The housing is the upright shell of an unearthed mains grinder: it keeps live parts from a metal sleeve outside, holds the grinding bowl and forms the bean chamber above it. From the worktop and the motor's axis (y to the rear), it stands on the base at 4.5 mm with 2.9 mm screws at (±26.2, -35.2) and (-16.3, 35), and clears the base's hood over the cord, 12.5 mm wide and 12 mm high at the rear; the sleeve, 119.9 mm tall and 84.5 x 87.5 mm inside, ends at 124.7 and is notched for the hood and, 41 mm wide and down to 106.4, for the trigger's pocket; the bowl's 73 mm rim lies with its top at 123.7, its mouth 64.6 mm wide, with four 2.6 mm notches at 45 degrees and one of 9 mm round the rear screw's column; a lid of 78.6 mm bore slips on from above. At the front a trigger 35 mm wide comes down to 108.7 and lands with up to 50 N, its finger, 4.2 x 2.9 mm, reaching 5.7 mm lower to a rod head of 3.8 x 2.4 mm at y -41.4, which no fingertip may press; at rest the head lies 2.5 mm below 108.7, and the rod's 9 mm wide stop bears up against the housing at 97.2. It touches food, and 300,000 are needed yearly.

Beans touch the neck and nothing live is fixed here, so the material is food-contact ABS without flame retardant. It is moulded on a long core with two slides for the tube.

Draft makes the tube's wall grow from 1.4 mm at the foot to about 2.4 mm at the top. Ten ribs stand 0.05 mm into the sleeve's space and crush as it is pressed on. A brim covers its upper edge.

The neck is 78 mm across and 33.5 mm tall. Its ledge lies flush on the bowl's rounded mouth, 0.7 mm behind the wall's line, so no edge faces the beans. Four 2.4 mm studs pass the rim's notches and are staked hot over it. They are moulded plain and 4.4 mm long, since 4.8 mm heads would not pass the 2.6 mm notches; the 3.9 mm that stands out below the rim, about 16 mm3, fills a head 4.8 mm across and 1.2 mm high.

The trigger lands on the floor of a pocket 36.4 mm wide. The slot there is only 4.9 x 3.9 mm, which keeps fingertips out, and it narrows without a ledge where grounds could lie. A funnel beneath finds the rod's head at assembly. Three cored columns take the base screws.

CAD program (CadQuery, mm):

```python
"""Housing."""

from math import acos, asin, atan2, cos, degrees, hypot, radians, sin, tan
import cadquery as cq


def polar(centre, radius, angle):
    """The point this far from a centre, at this angle."""
    return centre[0] + radius * cos(radians(angle)), centre[1] + radius * sin(radians(angle))


WALL = 2
DRAFT = 0.5
REAR_R, FLANK_R, CORNER_R, FRONT_R, FRONT = 42.5, 61, 13.5, 63.6, 45.5
FLANK_X, FRONT_Y = REAR_R - FLANK_R, FRONT_R - FRONT
SPAN, TO_FLANK, TO_FRONT = hypot(FLANK_X, FRONT_Y), FLANK_R - CORNER_R, FRONT_R - CORNER_R
FLANK_ANGLE = degrees(acos((SPAN**2 + TO_FLANK**2 - TO_FRONT**2) / (2 * SPAN * TO_FLANK)) - atan2(FRONT_Y, -FLANK_X))
CORNER = polar((FLANK_X, 0), TO_FLANK, -FLANK_ANGLE)
FRONT_ANGLE = degrees(asin(CORNER[0] / TO_FRONT))
ARCS = [((0, FRONT_Y), FRONT_R, FRONT_ANGLE), (CORNER, CORNER_R, 90 - FRONT_ANGLE - FLANK_ANGLE), ((FLANK_X, 0), FLANK_R, FLANK_ANGLE), ((0, 0), REAR_R, 90)]
RIM = 4.5
BOSS_D = 6
PILOT = 2.3
HOOD_W, HOOD_H = 12.5, 12  # arch over the cord at the rear
SLEEVE_H, BRIM, BRIM_OUT, NECK_R, NECK_H = 119.9, 1, 0.5, 39, 33.5
SLEEVE_T, PLAY, END_PLAY, NOTCH_PLAY, TUBE_WALL = 0.25, 0.15, 0.3, 0.3, 1.4
CRUSH_PITCH, CRUSH_W, CRUSH, LEAD_IN = 23, 1.2, 0.05, 4  # ten ribs that the sleeve is pressed over
POCKET_W, POCKET_H, POCKET_R, POCKET_BACK = 36.4, 17, 7, 39.6
LIP, LIP_OUT = 2, 0.4  # round the pocket
POCKET_LEAD = 1.5  # the top of its back wall slopes up to the neck, and leads the trigger's finger in
SHOULDER = RIM + SLEEVE_H + END_PLAY + BRIM
LEDGE = SHOULDER - WALL
FLOOR = SHOULDER - POCKET_H
TUBE_IN = SLEEVE_T + PLAY
THROAT_R, SPIGOT_H = 33, 0.3  # the ledge beds on the bowl's rounded mouth, flush and behind the line of its wall
STAKES, STAKE_D, STAKE_L = 4, 2.4, 4.4  # studs, moulded plain and later staked hot over the bowl's rim
COLUMN_IN, FRONT_COLUMN_ANGLE, REAR_COLUMN_ANGLE, PILOT_DEPTH = 3.9, -50, 115, 9.5  # screw columns
FRONT_COLUMN = polar(CORNER, CORNER_R - COLUMN_IN, FRONT_COLUMN_ANGLE)
REAR_COLUMN = polar((0, 0), REAR_R - COLUMN_IN, REAR_COLUMN_ANGLE)
COLUMNS = [FRONT_COLUMN, (-FRONT_COLUMN[0], FRONT_COLUMN[1]), REAR_COLUMN]
SLIDE_PLAY = 0.25
ROD_W = 3.8
ROD_T = 2.4
HEAD_Y = -41.4
SLOT_W, SLOT_FRONT, SLOT_H, FUNNEL_H, FUNNEL, GUIDE_W = 4.9, -43.6, 8.5, 3, 1.2, 9  # the head's slot, and the funnel under it
ROD_STOP = FLOOR - SLOT_H - FUNNEL_H
BOWL_T, BOWL_H, BOWL_R, BOWL_WALL_R, BOWL_FLOOR_R = 0.5, 14.5, 36.5, 32.3, 30
BOWL_Z = LEDGE - BOWL_H


def outline(grow=0, z=0):
    """Plan of the body, grown all round."""
    plan = cq.Workplane("XY", origin=(0, 0, z)).moveTo(0, -FRONT - grow)
    start = -90
    for centre, radius, angle in ARCS + [((-x, y), r, a) for (x, y), r, a in reversed(ARCS)]:
        middle = polar(centre, radius + grow, start + angle / 2)
        start += angle
        plan = plan.threePointArc(middle, polar(centre, radius + grow, start))
    return plan.close()


def patch(width, y0, y1, z=0):
    """A rectangle across x = 0, from y0 to y1."""
    return cq.Workplane("XY", origin=(0, (y0 + y1) / 2, z)).rect(width, y1 - y0)


def drafted(shape, z0, z1, angle=DRAFT, rounded=0):
    """A prism of this shape at z0 that narrows on its way to z1, where its edge may be rounded."""
    prism = shape.extrude(abs(z1 - z0), taper=angle)
    if rounded:
        prism = prism.faces(">Z").edges().fillet(rounded)
    if z1 < z0:
        prism = prism.mirror("XY")
    return prism.translate((0, 0, z0))


def turned(*points):
    """A solid of revolution about z through points (r, z)."""
    return cq.Workplane("XZ").polyline(points).close().revolve(360, (0, 0, 0), (0, 1, 0))


def lean(height, angle=DRAFT):
    return height * tan(radians(angle))


def columns(radius, z0):
    """The three screw columns, which run out to the wall and widen upward from this radius at the rim."""
    width = 2 * (radius + lean(SHOULDER - RIM))
    plan = cq.Workplane("XY")
    for x, y in COLUMNS:
        plan = plan.moveTo(x, y * 1.2).slot2D(abs(y) * 0.4 + width, width, 90)
    return drafted(plan, SHOULDER, z0)


def arch(inset=0, end=REAR_R + 3):
    """The hood over the cord, or what lies this far inside it."""
    half, top = HOOD_W / 2 - inset, HOOD_H - inset
    return (
        cq.Workplane("XZ", origin=(0, end, 0))
        .polyline([(-half, 0), (half, 0), (half - 0.4, top), (0.4 - half, top)])
        .close()
        .extrude(end - REAR_R + 3 * WALL)
        .edges("|Y and >Z")
        .fillet(half - 1.5)
    )


def pocket_wall(back=POCKET_BACK):
    """All that lies behind the pocket's round back wall."""
    lead_in = (back + lean(POCKET_LEAD), SHOULDER - POCKET_LEAD), (back - POCKET_BACK + NECK_R, SHOULDER)
    return turned((0, ROD_STOP), (back + lean(SHOULDER - ROD_STOP), ROD_STOP), *lead_in, (0, SHOULDER))


def pocket(grow=0, back=POCKET_BACK):
    """The trigger's pocket, grown by this much, out from a round back wall."""
    half, low = POCKET_W / 2 + grow, FLOOR - grow
    flare = lean(SHOULDER - low, 1)
    return (
        cq.Workplane("XZ", origin=(0, -25, 0))
        .polyline([(-half, low), (half, low), (half + flare, SHOULDER), (-half - flare, SHOULDER)])
        .close()
        .extrude(45)
        .edges("|Y and <Z")
        .fillet(POCKET_R + grow)
        .cut(pocket_wall(back))
    )


def housing_room():
    """The room in the housing below its shoulder."""
    guide = patch(GUIDE_W, -50, WALL - POCKET_BACK - 0.2)  # round the rod's head
    return (
        drafted(outline(-TUBE_IN - TUBE_WALL), RIM, LEDGE, rounded=0.6)
        .cut(pocket(LIP, POCKET_BACK - WALL))
        .cut(drafted(guide, FLOOR - 1, ROD_STOP))
    )


def column_grooves():
    """Grooves that core the columns out from under the sleeve"""
    low, depth = RIM + PILOT_DEPTH + WALL, 12
    width, height, flare = 2.8, LEDGE - low, 2 * lean(depth, 1)
    grooves = cq.Workplane("XY")
    for x, y in COLUMNS:
        out = 1 if y > 0 else -1
        plane = cq.Plane(origin=(x, y - out * 0.8, (low + LEDGE) / 2), xDir=(1, 0, 0), normal=(0, out, 0))
        groove = (
            cq.Workplane(plane)
            .rect(width, height)
            .workplane(offset=depth)
            .rect(width + flare, height + flare)
            .loft(ruled=True)
        )
        grooves = grooves.add(groove)
    return grooves


def lofted(*sections):
    """A solid through level sections."""
    return cq.Workplane(obj=cq.Solid.makeLoft([section.val() for section in sections], True))


def rod_slot():
    """The slot in the pocket's floor, flush with its back wall. It narrows to the rod's head without a ledge for finger or grounds"""
    waist = patch(ROD_W + 2 * SLIDE_PLAY, HEAD_Y - ROD_T / 2 - SLIDE_PLAY, 1 - POCKET_BACK, FLOOR - SLOT_H)
    return lofted(patch(SLOT_W, SLOT_FRONT, 1 - POCKET_BACK, FLOOR), waist).cut(pocket_wall())


def rod_funnel():
    """It finds the rod's head as the housing is lowered"""
    wide, front, back = ROD_W + 2 * SLIDE_PLAY, HEAD_Y - ROD_T / 2 - SLIDE_PLAY, HEAD_Y + ROD_T / 2 + SLIDE_PLAY
    return lofted(patch(wide, front, back, FLOOR - SLOT_H), patch(wide + 2 * FUNNEL, front - 0.1, back + FUNNEL, ROD_STOP))


def bowl_below():
    """All that lies under the upper face of the bowl's rim, out from its wall."""
    slope = (BOWL_WALL_R + BOWL_T - BOWL_FLOOR_R) / (BOWL_H - BOWL_T)
    foot = BOWL_FLOOR_R - BOWL_T * hypot(1, slope)
    return (
        turned((foot, 0), (foot + slope * BOWL_H, BOWL_H), (BOWL_R + 20, BOWL_H), (BOWL_R + 20, 0))
        .faces(">Z")
        .edges(cq.selectors.RadiusNthSelector(0))
        .fillet(1.5 + BOWL_T)
        .translate((0, 0, BOWL_Z))
    )


top, bore, spigot, stud = SHOULDER + NECK_H, NECK_R - WALL, LEDGE - SPIGOT_H, STAKE_D / 2

housing = outline(-TUBE_IN, RIM).extrude(SHOULDER - RIM).faces("<Z").edges().chamfer(0.4)

crush_bars = (
    cq.Workplane("XY")
    .rect(3 * REAR_R, CRUSH_W)
    .extrude(SHOULDER)
    .rarray(CRUSH_PITCH, 1, 4, 1)
    .rect(CRUSH_W, 3 * FRONT)
    .extrude(SHOULDER)
)
crush_ribs = (
    outline(CRUSH - SLEEVE_T, RIM + LEAD_IN)
    .extrude(SHOULDER - BRIM - RIM - LEAD_IN)
    .union(drafted(outline(CRUSH - SLEEVE_T), RIM + LEAD_IN, RIM + LEAD_IN / 2, 8))
    .intersect(crush_bars)
)
housing = housing.union(crush_ribs)

housing = housing.union(outline(BRIM_OUT, SHOULDER - BRIM).extrude(BRIM))  # brim over the sleeve's edge
housing = housing.union(pocket(LIP).intersect(drafted(outline(LIP_OUT), FLOOR - 2 * LIP, SHOULDER)))
housing = housing.cut(housing_room().cut(columns(BOSS_D / 2, RIM)))

neck = turned((0, SHOULDER), (NECK_R, SHOULDER), (NECK_R - lean(NECK_H), top), (0, top))
ledge = turned((0, spigot), (BOWL_R, spigot), (BOWL_R, SHOULDER), (0, SHOULDER)).cut(bowl_below())
throat = turned((0, spigot), (THROAT_R, spigot), (THROAT_R + 0.2, LEDGE + 0.8), (bore, SHOULDER + 1), (bore + lean(NECK_H), top), (0, top))
housing = housing.union(neck).union(ledge).cut(throat)
housing = housing.faces(">Z").edges().fillet(0.3)

stake = turned((0, 0), (stud, 0), (stud - 0.1, -STAKE_L), (0, -STAKE_L)).translate((BOWL_R, 0, LEDGE))
for i in range(STAKES):
    housing = housing.union(stake.rotate((0, 0, 0), (0, 0, 1), 45 + i * 360 / STAKES))

for room in (pocket(), rod_slot(), rod_funnel(), column_grooves(), arch(-NOTCH_PLAY)):
    housing = housing.cut(room)

pilot = turned((0, RIM), (PILOT / 2, RIM), (PILOT / 2 - 0.08, RIM + PILOT_DEPTH), (0, RIM + PILOT_DEPTH))
for x, y in COLUMNS:
    housing = housing.cut(pilot.translate((x, y, 0)))

result = housing
```
